Background: the perforated disc at a meat grinder's outlet, against which a rotating knife cuts. It is a trade size that users also buy as a spare: 54 mm across, 5 mm thick, 8 mm centre hole.

Requirements, from the disc's centre:
- sits in a 54.2 mm recess with a half-round nib, 4 mm across with 1 mm fillets at its root, centred at 27 mm radius, which must stop it from turning at 20 N m;
- carries the auger's 7.85 mm pilot in its centre hole;
- a ring presses on its front face outside 45 mm diameter;
- the knife sweeps the rear face from 9.5 to 23 mm radius;
- meat pushes on it with 800 N;
- strands of 4 to 6 mm, with at least a quarter of the face open;
- sharp hole edges that last; hand washing;
- 50,000 a year.

The hole edges are half of the cutting pair, so the disc is 420 stainless, hardened to 52 HRC. It is blanked, drilled and notched while soft, then ground on the rim, centre hole and both faces.

Thirty holes of 5 mm open 589 mm², 26% of the face. They lie in two rings, 12 at 12.5 mm radius and 18 at 19 mm. That leaves webs of about 1.5 mm between neighbours and keeps every hole inside the 45 mm opening and under the knife's sweep. The hole edges get no chamfer, since they must cut.

The notch is a half-round 5 mm across, 0.5 mm clear of the nib on each side, with rounded corners that clear the nib's root. The holes are turned so that none lies directly behind it. The centre hole leaves 0.15 mm for the pilot, enough to turn and close enough to steady the auger.

The model, in CadQuery:

```python
"""Plate."""

import cadquery as cq

PLATE_D, PLATE_T, PLATE_BORE = 54, 5, 8  # trade size 5 plate
HOLE_D, HOLE_RINGS = 5, [(12.5, 12, 15), (19, 18, 10)]  # radius, count, first angle
NOTCH_D = 5
NIB_ROOT_R = 1


def notched_disc(d, notch_d, corner_r):
    """The outline of the plate, with its notch at +X."""
    return (
        cq.Sketch()
        .circle(d / 2)
        .push([(PLATE_D / 2, 0)])
        .circle(notch_d / 2, mode="s")
        .reset()
        .vertices()
        .fillet(corner_r)
        .reset()
    )


part = (
    cq.Workplane("XY")
    .placeSketch(notched_disc(PLATE_D, NOTCH_D, NIB_ROOT_R))
    .extrude(PLATE_T)
    .faces(">Z")
    .workplane(origin=(0, 0, 0))
    .hole(PLATE_BORE)
)
for r, count, first in HOLE_RINGS:
    part = (
        part.faces(">Z")
        .workplane(origin=(0, 0, 0))
        .polarArray(r, first, 360, count)
        .hole(HOLE_D)
    )

result = part
```
